Bowden sheaths plug into a chest pack, and each needs an end fitting that can be released in an instant. The sheath is 5 mm outside with a 2 mm bore, and carries a 1.6 mm strand that both pushes and pulls.

Datum: the floor of the pack's socket, on its axis. The socket is 6.8 mm in diameter, and the strand's hole in its floor is 4.5 mm wide at the mouth. A 2.5 mm steel pin crosses it, with its axis 4 mm from the floor and 3.1 mm off the socket's axis. Pulling that pin must let the fitting slide out, and the fitting may go in at any rotation. The strand is threaded in from the floor's side. A stalled drive loads the fitting with 100 N in either direction. The finished cable must also pass through 7 mm eyes on the arm. Sweat may reach it. 100 a year.

The 7 mm eyes and the 6.8 mm socket set the diameter: 6.5 mm. Brass C260 takes the crimp and resists sweat, and every feature is round, so the part is turned.

When the strand is pulled, the flat end bears on the socket's floor. When it pushes, the pin holds the fitting by a groove. I cut the groove all round, so rotation doesn't matter. It is 2.8 mm wide, centred 4 mm from the end, and 3.5 mm in diameter at the bottom. The pin reaches 1.4 mm behind the shoulder. The neck keeps a 0.75 mm wall round the 2 mm bore, and 100 N over its 6.5 mm² is 15 MPa. The pin bears on one side only, about 3.1 mm off the axis, so bending can add some 82 MPa. That makes about 98 MPa in all, which the brass still bears.

Behind the groove a 5.1 mm seat takes 9 mm of sheath, with a 0.7 mm wall to crimp. Overall length is 16 mm. The bore's mouth and the outer edge at the floor end have 0.5 mm chamfers, which guide the strand and the fitting in.

CAD program (CadQuery, mm):

```python
"""Pack ferrule. Crimped on the sheath, and sunk in the pack's socket. The socket's floor takes the pull; the release pin in its groove takes the push."""

import cadquery as cq

SHEATH_BORE = 2
SHEATH_SEAT = 5.1
PACK_FERRULE_D, PACK_FERRULE_L, PACK_SEAT_L, GROOVE_AT, GROOVE_W, GROOVE_D, LEAD_IN = 6.5, 16, 9, 4, 2.8, 3.5, 0.5

r, a, b = PACK_FERRULE_D / 2, GROOVE_AT - GROOVE_W / 2, GROOVE_AT + GROOVE_W / 2
floor, bore, seat = PACK_FERRULE_L - PACK_SEAT_L, SHEATH_BORE / 2, SHEATH_SEAT / 2

result = (
    cq.Workplane("XY")
    .polyline([(0, bore + LEAD_IN), (LEAD_IN, bore), (floor, bore), (floor, seat), (PACK_FERRULE_L, seat), (PACK_FERRULE_L, r),
               (b, r), (b, GROOVE_D / 2), (a, GROOVE_D / 2), (a, r), (LEAD_IN, r), (0, r - LEAD_IN)])
    .close()
    .revolve(360, (0, 0, 0), (1, 0, 0))
)
```
